Each drive wheel of a 12 kg robotic mower needs a bearing carrier on the chassis wall. Design it; we use two per mower, 40,000 a year.

z points outward from the wall's face (z = 0). Four 4.2 mm screws enter the wall on a 54 mm square, round a 52.6 mm hole. Through that hole comes the gearbox: a flange 52 mm across at z = 0, four M4 threads at radius 22, midway between the wall screws, and a 28 mm pilot 2 mm high. A 12 mm spindle runs in two 6001 bearings (12 × 28 × 8), with a 15 mm collar 9.8 mm long between them. A 12 × 22 × 7 shaft seal keeps mud out. The turning wheel hub begins at z = 43.

The wheel's middle is at z = 59. Reckon with 120 N there in a jolt, and 6 N m of gearbox reaction.

The wheel hangs far outside the wall, and the spindle's collar sets the bearings 17.8 mm apart. They sit at z = 2.2 to 10.2 and 20 to 28. In a jolt the outer one carries 120 × 52.8 / 17.8 = 356 N, which is little for a 6001.

Both bearings share one 28 mm bore, and the seal's 22 mm seat follows at z = 29. All are turned in one chucking, together with the mounting face, so they are in line. Bearings and seal go in from the gearbox side. A shoulder at z = 28 stops the outer bearing, and the gearbox pilot centres in the same bore.

Die-cast A380 suits 40,000 a year and machines well. The flange is 66 mm square and 5 mm thick. Its four wall screws, 38 mm from the axis, take the 6 N m with 39 N each. Four gussets stand on the diagonals, between the gearbox screws. In sharp inside corners a casting can tear as it shrinks, so nose, gussets and flange meet in 1 mm radii. Round each gearbox screw a seat 8.4 mm across stays flat. It reaches right up to the nose, 22 − 4.2 = 17.8 mm from the axis, and so cuts into the radius over some 5 mm. At these four short places the corner stays sharp.

The nose ends at z = 40, 3 mm short of the hub, and narrows to a 15 mm hole that keeps coarse grass off the seal.

The part in build123d (millimetres):

```python
"""Axle housing. Carries both bearings and the lip seal in one bore, and the gearmotor on its face."""

import copy
import math
from build123d import *

ADD = Mode.ADD
CUT = Mode.SUBTRACT
SIDES = (-1, 1)  # left, right


def oblong(x, y, length, width, radius=0):
    return [(x + u * length / 2, y + v * width / 2, radius) for u, v in ((-1, -1), (1, -1), (1, 1), (-1, 1))]


def circle_of(radius, count, first=0, x=0, y=0):
    return [(x + radius * math.cos(a), y + radius * math.sin(a)) for a in (math.radians(first + 360 * k / count) for k in range(count))]


def lean(depth, degrees=1.0):
    """What draft takes off a side over that depth."""
    return depth * math.tan(math.radians(degrees))


SCREW_CLEAR = 4.8
PAD_SQUARE = 54
PAD_SCREWS = [(u * PAD_SQUARE / 2, v * PAD_SQUARE / 2) for u in SIDES for v in SIDES]
GEAR_SCREWS = circle_of(22, 4)
ROOT, GEAR_SEAT = 1, 8.4  # radius in the casting's inside corners, flat seat round a gearbox screw
HOUSING_T, HOUSING_L = 5, 40
BEARING_D, BEARING_W, BEARING_Z = 28, 8, (2.2, 20)  # ball bearings 6001
LIP_SEAL_D, LIP_SEAL_Z = 22, 29  # shaft seal 12 x 22 x 7
HOUSING_BORE = [(0, BEARING_D + 1), (0.5, BEARING_D), (BEARING_Z[1] + BEARING_W, BEARING_D), (BEARING_Z[1] + BEARING_W, 24), (LIP_SEAL_Z, LIP_SEAL_D), (LIP_SEAL_Z + 7.3, LIP_SEAL_D)]


def outline(corners, inset=0.0):
    """A sketch through corners, rounded where they give a radius, with every side moved in by inset."""
    spots = [Vector(c[0], c[1]) for c in corners]
    ways = [(b - a).normalized() for a, b in zip(spots, spots[1:] + spots[:1])]
    hand = math.copysign(1, sum(a.cross(b).Z for a, b in zip(spots, spots[1:] + spots[:1])))
    bends = []
    for k, spot in enumerate(spots):
        a, b = ways[k - 1], ways[k]
        turn = math.atan2(a.cross(b).Z, a.dot(b)) * hand
        spot += Vector(-a.Y - b.Y, a.X + b.X) * (hand * inset / (1 + a.dot(b)))
        if len(corners[k]) > 2 and corners[k][2]:
            radius = max(corners[k][2] - math.copysign(1, turn) * inset, 0.4)
            reach = radius * math.tan(abs(turn) / 2)
            bends.append((spot - a * reach, spot + (b - a).normalized() * (radius / math.cos(turn / 2) - radius), spot + b * reach))
        else:
            bends.append((spot,))
    edges = []
    for bend, following in zip(bends, bends[1:] + bends[:1]):
        if len(bend) == 3:
            edges.append(Edge.make_three_point_arc(*bend))
        edges.append(Edge.make_line(bend[-1], following[0]))
    return Face(Wire(edges))


def ruled(corners, levels):
    """A straight loft of the outline through levels of (height, inset), with true planes for its flat sides."""
    lofted = Solid.make_loft([Pos(0, 0, height) * outline(corners, inset).outer_wire() for height, inset in levels], ruled=True)
    flat = lambda face: face.geom_type == GeomType.BSPLINE and all(edge.geom_type != GeomType.CIRCLE for edge in face.edges())
    return Solid(Shell([Face(Wire.make_polygon([edge @ 0 for edge in face.outer_wire().order_edges()])) if flat(face) else face for face in lofted.faces()]))


def drafted(corners, *levels, on=Plane.XY, mode=ADD):
    """The outline extruded with draft, through levels of (height, inset)."""
    return BasePartObject(Part([on.location * ruled(corners, levels)]), mode=mode)


def pegs(spots, *steps, on=Plane.XY):
    """A round post, or the room of a hole, at each spot, through steps of (height, diameter)."""
    section = Plane.XZ * outline([(0, steps[0][0]), *((d / 2, z) for z, d in steps), (0, steps[-1][0])])
    return [on.location * Pos(*spot) * Solid.revolve(copy.deepcopy(section), 360, Axis.Z) for spot in spots]


def rib(a, b, tip, root, thick=1.8, on=Plane.XY):
    """A drafted rib from spot a to spot b."""
    a, b = Vector(*a), Vector(*b)
    place = on.location * Pos((a + b) / 2) * Rot(0, 0, math.degrees(math.atan2((b - a).Y, (b - a).X)))
    return place * ruled(oblong(0, 0, (b - a).length, thick), ((tip, 0), (root, -lean(abs(root - tip), 0.6))))


def all_round(solids, count, first=0.0):
    """A circular pattern of the solids about z."""
    return [solid.rotate(Axis.Z, first + 360 * k / count, transform=True) for solid in solids for k in range(count)]


def sharp_edges(part, where, inside=True, least=30, known=()):
    """A solid's inside corners, or its outside edges, whose faces meet at more than that angle, and whose middle lies there."""
    sides, found = {}, []
    for face in part.faces():
        for edge in face.edges():
            sides.setdefault(edge, []).append((face, edge))
    for (one, edge), (other, _) in (pair for edge, pair in sides.items() if len(pair) == 2 and edge not in known and where(edge @ 0.5)):
        a, b = one.normal_at(edge @ 0.5), other.normal_at(edge @ 0.5)
        if a.get_angle(b) > least and (a.cross(b).dot(edge % 0.5) < 0) == inside:
            found.append(edge)
    return found


def blend(builder, radius, where=lambda spot: True):
    """Rounds inside corners."""
    fillet(sharp_edges(builder.part, where), radius)


def housing_blank(face=0.0):
    """The axle housing's outside, with its cored screw holes; face is the stock left for turning."""
    with BuildPart() as housing:
        drafted(oblong(0, 0, PAD_SQUARE + 12, PAD_SQUARE + 12, 6), (-face, -lean(face, 2)), (HOUSING_T, lean(HOUSING_T, 2)))
        add(pegs([(0, 0)], (HOUSING_T - 1, 35.6), (LIP_SEAL_Z + 2, 34.4), (LIP_SEAL_Z + 5, 29), (HOUSING_L, 28.6)))
        gusset = rib((15, 0), (32, 0), 28, HOUSING_T - 1, 2.4).split(Plane((32, 0, HOUSING_T), z_dir=(1, 0, 0.7)), Keep.BOTTOM)  # no step at its toe, which would be too low for the radius
        add(all_round([gusset], 4, 45))
        blend(housing, ROOT)
        add(pegs(PAD_SCREWS + GEAR_SCREWS, (-1, SCREW_CLEAR), (HOUSING_T + 0.1, SCREW_CLEAR - 0.2)), mode=CUT)
        add(pegs(GEAR_SCREWS, (HOUSING_T, GEAR_SEAT), (HOUSING_T + 2, GEAR_SEAT + 2 * lean(2))), mode=CUT)  # keeps the nose's radius off the seats
        add(pegs([(0, 0)], (LIP_SEAL_Z, 15.3), (HOUSING_L + 1, 14.8)), mode=CUT)
    return housing.part


with BuildPart() as housing:
    add(housing_blank())
    add(pegs([(0, 0)], *HOUSING_BORE), mode=CUT)

result = housing.part
```
